A powered back-support exoskeleton has a motor drive at each hip, and this part closes the left one from outside, against knocks and splashes. Positions are forward, left and up from the hip axis at the wearer's mid-plane, in mm. Three M2.5 screws on a 33 circle round the axis, one of them straight behind it, pass through a 43 cap seated at 244 left into a metal bridge whose face is at 240.8, with a round pocket in it, 16 across and 2.5 deep, centred 43 behind the axis and cut off by the bridge's edge, 46 behind the axis. The skin carries on from a 2.2 thick back shell at a seam near 127 behind the axis, which can stray by 0.7, and meets the inner liner's rim at 234 left. A 2.2 tapping screw comes down through that liner at (−92, 225.5, 69). An M8 sensor socket at (−59, 244, 0) faces forward and 14° outward, and the leg's root swings past the lower edge between 58 and 36 behind the axis. 200 are needed a year.

The cover has to follow a curved skin, hide a socket and locate on metal, so I mould it in ABS with a 2.2 mm wall and paint it. Three lugs, 3.2 mm thick, stand into a round opening under the cap and rest on the bridge. The cap's screws clamp them there, so the drive and not the neighbouring shell sets the cover's place.

At the back, two tongues tuck about 8 mm under the back shell, with a 0.7 mm gap that takes up the stray of the frame. A lug inside the top edge receives the tapping screw.

The socket sits in the end of a hollow blister, with a shallow scoop ahead of it so that the plug can get in. The scoop's underside reaches past the bridge's face, into its pocket. The 14° tilt lets a drill clear the cover. The socket's hole and the screw's pilot are drilled after moulding, because both lie across the mould's opening. A notch in the lower lip, 22 mm long at the rim and flared inward, lets the leg's root pass.

The model, in CadQuery:

```python
"""Left side cover."""

import math
import cadquery as cq

WALL, LAP, LIP = 2.2, 4, 1.1
COVES = dict(crease=1.5, rim=0.8)  # the inside corners are rounded with half the wall or more: how far each round reaches along both walls
SIDE_GAP = 0.7  # covers and liners sit on the drives, so their seams and tongues take up what the bent waist tube strays
BACK_X, SIDE_Y, LINER_Y, FLAT_Y = -217, 244, 184, 85
BACK_BEND = (115, 800, 15)  # where the spine leaves the upright, radius, angle
BACK_PLAN = [(BACK_X, FLAT_Y), (-209, 125), (-184, 180), (-143, 221), (-100, 239), (-60, SIDE_Y)]
# girth and z of the crease, girth, z and depth of the rim
HEAD_ROWS = [(0, 510, 0, 521, 14), (22, 510, 35, 521, 16), (44, 506, 65, 516, 22), (58, 494, 90, 497, 28),
             (63, 474, 99, 472, 30), (60, 454, 95, 446, 30), (49, 434, 78, 427, 26), (39, 414, 60, 410, 21), (35, 396, 54, 395, 20)]
SPINE_ROWS = [(38, 345, 54, 345, 19), (42, 275, 62, 275, 21), (47, 225, 67, 225, 20), (55, 175, 73, 175, 20),
              (62, 140, 80, 142, 19), (72, 114, 90, 121, 18), (FLAT_Y, 97, 103, 108, 17)]
ARM_ROWS = [(105, 84, 120, 98, 15), (135, 72, 148, 87, 12), (170, 63, 179, 78, 10), (210, 58, 214, 71, 8),
            (250, 57, 252, 69, 7), (290, 58, 290, 70, 6), (331, 60, 331, 71, 6)]
TIP_ROWS = [(-28, 61, -25, 72), (-8, 59, -3, 70), (10, 51, 19, 62), (26, 37, 37, 47), (37, 19, 50, 27), (42, -3, 55, 0),
            (39, -25, 52, -27), (28, -42, 40, -47), (8, -49, 14, -58), (-25, -50, -25, -60)]  # x, z of the crease and the rim
SKIRT = [(-45, -56), (-50, -60)]  # z of the lower edge's crease and rim: at the back, and along the arms
SPLIT_GIRTH, LAP_TURN = 262, (200, 250)
BLISTER = [(-152, 1, -0.6), (-138, 4, 1.2), (-120, 9.5, 3.4), (-100, 14.5, 5.6), (-80, 19, 7.6), (-59, 23, 9)]  # x, half height, crown
BLISTER_FOOT = dict(blend=3, run_out=14, lift=0.2, root=1.3)  # the round at its foot, the angle and height at which that runs out, and how deep the arches stand in the skin
PORT_Y, PORT_D, SCOOP_LONG, SLOPE = 244, 8, 27, 2  # SLOPE: the draft of the side covers' seam
SCOOP = [(17, 8.5), (15, 3), (4, 0.4)]  # ahead of the port: its round section's diameter and its depth, at the start, the middle and the end
PORT_TILT = 14  # outward, so that a drill clears the cover
TONGUES = [(-42, -14), (14, 48)]  # tuck under the back shell
SEAM_SCREW = dict(at=(-92, 225.5, 69.45), tilt=(9, 1.7), wall=2.45)  # on top of each side arm, through the liner into a lug of the cover; tilted inward and forward with the wall
ROOT_WAY = dict(x=(-58, -36), high=2.5, slope=30, flank=45)  # a notch in the lip under each side cover, where the strut's root passes with the leg back and out
DRIVE_Y = LINER_Y + 5
BRIDGE_W = (48.8, 51.8)
CAP_W = SIDE_Y - DRIVE_Y
SENSOR_R = 16.5
CAP_D, CAP_SCREWS = 43, [(SENSOR_R, 60 + 120 * k) for k in range(3)]
CLEAR = {2: 2.4, 2.5: 2.9, 3: 3.4, 4: 4.5, 5: 5.5}

Vector = cq.Vector
PLAN_CURVE = cq.Edge.makeSpline([Vector(*p) for p in BACK_PLAN], [Vector(0, 1), Vector(1, 0)])
PLAN_LENGTH = PLAN_CURVE.Length()


def polar(radius, angle):
    return radius * math.cos(math.radians(angle)), radius * math.sin(math.radians(angle))


def smooth(rows, knots):
    """A curve through the rows: gives the row at any value between the first and last knot."""
    steps = [b - a for a, b in zip(knots, knots[1:])]
    rates = [[(v - u) / h for u, v in zip(a, b)] for a, b, h in zip(rows, rows[1:], steps)]
    slopes = [rates[0], *([(p * k + q * h) / (h + k) for p, q in zip(a, b)] for a, b, h, k in zip(rates, rates[1:], steps, steps[1:])), rates[-1]]

    def row(at):
        k = max(min(sum(knot <= at for knot in knots) - 1, len(steps) - 1), 0)
        h, t = steps[k], (at - knots[k]) / steps[k]
        return [(1 + 2 * t) * (1 - t) ** 2 * a + t * (1 - t) ** 2 * h * p + t * t * (3 - 2 * t) * b + t * t * (t - 1) * h * q for a, b, p, q in zip(rows[k], rows[k + 1], slopes[k], slopes[k + 1])]
    return row


def lean(z):
    """How far forward the spine has come at height z, and its slope there."""
    start, radius, angle = BACK_BEND
    turn = math.asin(min(max(z - start, 0) / radius, math.sin(math.radians(angle))))
    return radius * (1 - math.cos(turn)) + max(z - start - radius * math.sin(turn), 0) * math.tan(turn), turn


def skin(girth, z, depth=0.0):
    """A point of the outer skin, by its distance round the waist from the middle, and the way into the shell there."""
    shift, turn = lean(z)
    run = abs(girth) - FLAT_Y
    if run <= 1e-6 or z > 200:
        at, way = Vector(PLAN_CURVE.positionAt(0).x, abs(girth)), Vector(0, 1)
    elif run < PLAN_LENGTH:
        at, way = PLAN_CURVE.positionAt(run / PLAN_LENGTH), PLAN_CURVE.tangentAt(run / PLAN_LENGTH)
    else:
        at, way = PLAN_CURVE.positionAt(1) + Vector(run - PLAN_LENGTH, 0), Vector(1, 0)
    side = math.copysign(1, girth)
    level = Vector(way.y, -way.x * side)
    inward = Vector(level.x, level.y, -math.tan(turn) * level.x).normalized()
    return Vector(at.x + shift, at.y * side, z) + level * depth, inward


def girth_at(x):
    """The girth at which the straight end of a side arm reaches x."""
    return FLAT_Y + PLAN_LENGTH + x - PLAN_CURVE.positionAt(1).x


def cove(before, corner, after, reach):
    """The start, the middle and the end of the round in an inside corner."""
    start, end = (corner + (point - corner).normalized() * reach for point in (before, after))
    return start, (start + corner * 2 + end) / 4, end


def outline():
    """The left half of the shell's edge in five runs (head, spine, arm top, tip, skirt). Each station has the corners of the outer shell's profile."""
    arm_end = (girth_at(BACK_PLAN[-1][0]), ARM_ROWS[-1][1], girth_at(BACK_PLAN[-1][0]), *ARM_ROWS[-1][3:5])
    tip = [(girth_at(a), b, girth_at(c), d, arm_end[4]) for a, b, c, d in TIP_ROWS]
    under = lambda r, f: (r[0], SKIRT[0][0] + f * (SKIRT[1][0] - SKIRT[0][0]), r[0], SKIRT[0][1] + f * (SKIRT[1][1] - SKIRT[0][1]), arm_end[4])
    crown = HEAD_ROWS[1]
    rows = [(-crown[0], crown[1], -crown[2], *crown[3:5]), *HEAD_ROWS, *SPINE_ROWS, *ARM_ROWS[:-1], arm_end, *tip, under(arm_end, 1)]
    knots = [0]
    for a, b in zip(rows, rows[1:]):
        knots.append(knots[-1] + math.dist(a[2:4], b[2:4]))
    curve, ends = smooth(rows, knots), [1]
    for more in (len(HEAD_ROWS) - 1, len(SPINE_ROWS), len(ARM_ROWS), len(TIP_ROWS) + 1):
        ends.append(ends[-1] + more)
    runs = [[curve(knots[a] + (knots[b] - knots[a]) * k / n) for k in range(n + 1)] for a, b, n in zip(ends, ends[1:], (16, 20, 16, 20))]
    runs.append([under(r, math.sin(min((r[0] - FLAT_Y) / 120, 1) * math.pi / 2) ** 2) for r in runs[2][::-1]])
    stations = [r for run in runs for r in run[:-1]] + [runs[-1][-1]]
    spots = [(skin(r[0], r[1]), skin(*r[2:5])[0]) for r in stations]
    corners = []
    for k, ((crease, into), rim) in enumerate(spots):
        before, after = spots[max(k - 1, 0)], spots[min(k + 1, len(spots) - 1)]
        ways = [after[0][0] - before[0][0], after[1] - before[1]]
        if k in (0, len(spots) - 1):
            ways = [Vector(0, 1 if k == 0 else -1, 0)] * 2
        facing = lambda way: way.cross(rim - crease).normalized()
        mitre = lambda a, b, thin=WALL: (a * (WALL - a.dot(b) * thin) + b * (thin - a.dot(b) * WALL)) / (1 - a.dot(b) ** 2)
        share = math.sin(min(max((stations[k][2] - LAP_TURN[0]) / (LAP_TURN[1] - LAP_TURN[0]), 0), 1) * math.pi / 2) ** 2
        draw = (Vector(1 - share, 0, 0) + skin(*stations[k][2:4])[1] * share).normalized()  # the lap joint runs the way that the moulds open
        wall = ways[1].cross(draw).normalized()
        seam = lambda deep: rim + draw * LAP + wall * deep
        outer = [crease, rim, seam(-0.15), seam(LIP - 0.15), rim + mitre(facing(ways[1]), wall, LIP), crease + mitre(into, facing(ways[0]))]
        outer[-2:] = [*cove(*outer[-3:], COVES["rim"]), *cove(*outer[-2:], outer[-1] + ways[0].cross(into), COVES["crease"])]
        corners.append(outer)
    cuts = [sum(len(run) - 1 for run in runs[:k]) for k in range(len(runs) + 1)]
    return [corners[a:b + 1] for a, b in zip(cuts, cuts[1:])]


def rail(points):
    return cq.Edge.makeLine(*points) if len(points) == 2 else cq.Edge.makeSpline(points, parameters=list(range(len(points))))


def sheet_between(a, b):
    return cq.Face.makeRuledSurface(rail(a), rail(b))


def hull(runs, rounds=()):
    """A profile run round the outline and its mirror image, and closed by the skin on both faces. rounds: which of its points are the middle of a round."""
    other = lambda points: [Vector(p.x, -p.y, p.z) for p in points]
    loops = []
    for corner in range(len(runs[0][0])):
        head, spine, top, tip, skirt = ([profile[corner] for profile in run] for run in runs)
        loops.append([other(head[:0:-1]) + head, spine, top, tip, skirt, [skirt[-1], *other(skirt[-1:])], other(spine), other(top), other(tip), other(skirt)])
    faces = [sheet_between(a, b) for k in range(len(loops) - 1) if k not in rounds and k + 1 not in rounds for a, b in zip(loops[k], loops[k + 1])]
    for k in rounds:
        wires = [cq.Wire.assembleEdges([rail(run) for run in loop]) for loop in loops[k - 1:k + 2]]
        faces += [face for face in cq.Solid.makeLoft(wires).Faces() if len(face.Edges()) == 4]  # the sides of the loft, without its ends
    for head, spine, top, tip, skirt, hem, spine2, top2, tip2, skirt2 in (loops[0], loops[-1]):
        faces += [sheet_between(spine, spine2), sheet_between(top, skirt[::-1]), sheet_between(top2, skirt2[::-1])]
        faces += [cq.Face.makeFromWires(cq.Wire.assembleEdges([rail(run), rail([run[-1], run[0]])])) for run in (head, tip, tip2)]
        faces.append(cq.Face.makeFromWires(cq.Wire.makePolygon([top[0], *hem, top2[0]], close=True)))
    return cq.Solid.makeSolid(cq.Shell.makeShell(faces)).fix()


def side_room():
    """All that lies ahead of the seam behind the right cover."""
    at, inward = skin(-SPLIT_GIRTH, 0)[0], Vector(*polar(1, 90 + SLOPE))
    ahead = Vector(inward.y, -inward.x, 0)
    corners = [at + inward * a + ahead * b for a, b in ((-50, 0), (130, 0), (320, 260), (-50, 260))]
    return cq.Workplane("XY", origin=(0, 0, -90)).polyline([(p.x, p.y) for p in corners]).close().extrude(200)


def skin_y(x):
    low, high = FLAT_Y, girth_at(0)
    for _ in range(30):
        low, high = ((low + high) / 2, high) if skin((low + high) / 2, 0)[0].x < x else (low, (low + high) / 2)
    return skin(low, 0)[0].y


def port_plane(x=BLISTER[-1][0], inward=0.0):
    """Across the right cover's blister."""
    return cq.Plane((x, inward - PORT_Y, 0), (0, 0, 1), (*polar(1, -PORT_TILT), 0))


def blister_arch(half, crown, sunk):
    """Half of a blister's section, from its crown down: the start, middle and end of the round at its foot, and the toe."""
    blend, run_out, lift, root = BLISTER_FOOT.values()
    rise, level = crown + sunk + root, min(lift - sunk, crown - root / 4)
    radius, centre_out = (half ** 2 + rise ** 2) / (2 * rise), level + polar(blend, run_out)[0]
    slant = math.degrees(math.acos((centre_out - crown + radius) / (radius + blend)))
    foot = [Vector(polar(radius + blend, slant)[1], centre_out) - Vector(*polar(blend, 90 - a)) for a in (slant, (slant + run_out) / 2, run_out)]
    return *foot, Vector(foot[-1].x + (level + sunk + root) / math.tan(math.radians(run_out)), -sunk - root)


def blister(rows, sunk=0):
    """A loft of arches that stand on the right side arm's skin, or on a face sunk under it; the last one leans with the port."""
    arc, line = cq.Edge.makeThreePointArc, cq.Edge.makeLine
    arches = []
    for x, half, crown in rows:
        y, tilt = skin_y(x), math.tan(math.radians(PORT_TILT)) * (x == rows[-1][0])
        spot = lambda out, z: Vector(x - (y + out - PORT_Y) * tilt, -(y + out), z)
        upper, lower = ([spot(p.y, up * p.x) for p in blister_arch(half, crown, sunk)] for up in (1, -1))
        arches.append(cq.Wire.assembleEdges([arc(lower[0], spot(crown, 0), upper[0]), arc(*upper[:3]), line(*upper[2:]),
                                             line(upper[3], lower[3]), line(lower[3], lower[2]), arc(*lower[2::-1])]))
    return cq.Solid.makeLoft(arches)


def tongue_outline():
    """The right cover's, in plan; it starts with the two corners of its end."""
    spot = lambda run, deep: skin(-SPLIT_GIRTH - run, 0, deep)[0].toTuple()[:2]
    x, y = spot(-9, WALL + SIDE_GAP)
    return [(x, y + 2), (x, y), spot(-1.6, WALL + SIDE_GAP), spot(-0.6, 1.4), spot(9, 1.4), spot(1, WALL + SIDE_GAP + 1.8)]


def seam_seat():
    """Under the head of the right cover's seam screw."""
    (x, y, z), (inward, forward) = SEAM_SCREW["at"], SEAM_SCREW["tilt"]
    return cq.Plane(cq.Location((x, -y, z)) * cq.Location((0, 0, 0), (1, 0, 0), -inward) * cq.Location((0, 0, 0), (0, 1, 0), forward))


def seam_lug():
    """The right cover's."""
    seat, top = seam_seat(), -SEAM_SCREW["wall"]
    width = cq.Workplane(seat).polyline([(-2.5, 4), (2.5, 4), (2.8, -12), (-2.8, -12)]).close().extrude(-10)
    return (
        cq.Workplane(cq.Plane(seat.origin, seat.yDir, seat.xDir))
        .polyline([(3.5, top), (-4, top), (-9.5, -3.2), (-11.5, -8.8), (3.5, -6.3)]).close()
        .extrude(4, both=True)
        .intersect(width)
    )


def root_way():
    """The notch in the right cover's lip; it ends square to the wall, and widens toward the seam."""
    (rear, front), high, slope, flank = ROOT_WAY.values()
    rim_y, rim_z = ARM_ROWS[-1][4] - SIDE_Y, SKIRT[1][1]

    def section(run, under):
        wider, top, low = run * math.tan(math.radians(flank)), rim_z + high + run * math.tan(math.radians(slope)), rim_z - under
        points = [(rear - wider, low), (front + wider, low), (front + wider, top), (rear - wider, top)]
        return cq.Wire.makePolygon([Vector(x, rim_y + run, z) for x, z in points], close=True)
    return cq.Solid.makeLoft([section(-2, 2), section(LAP + 1, 3)], True)


def scoop(wall, start, end):
    return cq.Solid.makeLoft([cq.Workplane(port_plane(BLISTER[-1][0] + x, deep - d / 2)).circle(d / 2 + wall).val()
                              for x, (d, deep) in zip((start, SCOOP_LONG / 2, end), SCOOP)])


def cover_moulding():
    axis, face = cq.Workplane("XZ", origin=(0, -DRIVE_Y, 0)), BLISTER[-1][0]
    cover = cq.Workplane(obj=hull(outline(), (5, 8))).union(blister(BLISTER)).intersect(side_room())
    for low, high in TONGUES:
        cover = cover.union(cq.Workplane("XY", origin=(0, 0, low)).polyline(tongue_outline()).close().extrude(high - low))
    cover = cover.union(seam_lug())
    cover = cover.cut(blister([(-124, 7.5, 0.4), *((x, half - 1, crown - WALL) for x, half, crown in BLISTER[-3:-1]), (face - 2.5, 21, 6.5)], WALL))
    inside = cq.Workplane("XY", origin=(face, 1 - SIDE_Y, 0)).box(100, 40, 40, centered=(True, False, True))
    cover = cover.union(cq.Workplane(obj=scoop(1.8, -2.5, SCOOP_LONG + 1.5)).intersect(inside))
    cover = cover.cut(scoop(0, 0, SCOOP_LONG)).cut(root_way())
    cover = cover.cut(axis.workplane(offset=CAP_W - 4).circle((CAP_D - 2.5) / 2).extrude(5))
    for _, angle in CAP_SCREWS:  # lugs that the cap clamps on the bridge
        cover = cover.union(
            axis.workplane(offset=BRIDGE_W[1]).transformed(rotate=(0, 0, angle)).center(SENSOR_R + 1.75, 0)
            .rect(9.5, 6).extrude(CAP_W - BRIDGE_W[1] - 0.01).edges("|Y").fillet(2.9)
        )
    cover = cover.cut(
        axis.workplane(offset=BRIDGE_W[1] - 1).pushPoints([polar(*place) for place in CAP_SCREWS])
        .circle(CLEAR[2.5] / 2).extrude(CAP_W - BRIDGE_W[1] + 2)
    )
    return cq.Workplane(obj=max(cover.solids().vals(), key=lambda solid: solid.Volume()))


def make_right_side_cover():
    return (
        cover_moulding()
        .cut(cq.Workplane(port_plane()).workplane(offset=-3).circle((PORT_D + 0.2) / 2).extrude(4))
        .cut(cq.Workplane(seam_seat()).circle(1.7 / 2).extrude(-9))
    )


result = make_right_side_cover().mirror("XZ")
```
